Protective earth for a wafer prealigner meets on one M4 stud through the connector panel. The panel is aluminium, 3 thick, with a bare 4.5 hole. Take its inner face as z 0, pointing into the unit.

Inside, two ring lugs go on one after the other, each 0.8 thick under its own 0.5 lock washer and 3.2 nut; the first must stay clamped when the second comes off. Outside, one 3.2 nut holds the stud and a second clamps the customer's lug. The customer will tighten and loosen that one with an ordinary spanner, and the stud must neither turn nor lose contact with the panel. Keep within 20 on either side of the panel. Dry clean-room air. We need 300 a year.

A plain screw would earth the case only where its head and nut touch the panel, and could turn with the nuts. This stud has a straight knurl, 4.6 across and 2.6 long, that is pressed into the 4.5 hole. It cuts into the bare aluminium, which bonds the panel and stops rotation. The knurl ends short of the outer face, so the outer nut pulls on the panel and not on the knurl.

An 8 mm collar, 2 thick, stops the press stroke and gives the first lug a flat seat. The inner stack is 2 x (0.8 + 0.5 + 3.2) = 9, so 11 of shank leaves 2 to spare. Outside, 13 stands out: two nuts take 6.4 and the rest is for the lug.

Stainless 303 turns well, is harder than the panel it cuts and doesn't rust. Reliefs of 3.1 let both M4 threads run out before the knurl and the collar.

CAD program (OpenSCAD, mm):

```openscad
// Earth stud. Its straight knurl cuts into the panel's bare hole: that earths the case and keeps the stud from turning, whatever is done to the outer nuts.
//
// Origin: the collar's face on the panel; z points into the unit.

$fn = 96;

stud_d = 4;
clear_d = 4.5;
earth_outer_l = 16;
earth_lead = 0.5;
earth_inner_l = 11;
earth_collar_d = 8;
earth_collar_t = 2;
knurl_d = clear_d + 0.1;
knurl_l = 2.6;
earth_relief_d = 3.1;
earth_relief_w = 1.1;

inner = earth_collar_t + earth_inner_l;

// Revolves a closed profile of [diameter, z] about z.
module turned(profile) {
    rotate_extrude()
        polygon([for (p = profile) [p[0] / 2, p[1]]]);
}

turned([
    // outer shank
    [0, -earth_outer_l],
    [0.76 * stud_d, -earth_outer_l],
    [stud_d, 0.12 * stud_d - earth_outer_l],
    [stud_d, -knurl_l - earth_relief_w],
    // relief below the knurl
    [earth_relief_d, -knurl_l - earth_relief_w],
    [earth_relief_d, -knurl_l],
    // knurl
    [stud_d, -knurl_l],
    [knurl_d, earth_lead - knurl_l],
    [knurl_d, 0],
    // collar
    [earth_collar_d, 0],
    [earth_collar_d, earth_collar_t],
    // relief above the collar
    [earth_relief_d, earth_collar_t],
    [earth_relief_d, earth_collar_t + earth_relief_w],
    // inner shank
    [stud_d, earth_collar_t + earth_relief_w],
    [stud_d, inner - earth_lead],
    [stud_d - 2 * earth_lead, inner],
    [0, inner]
]);
```
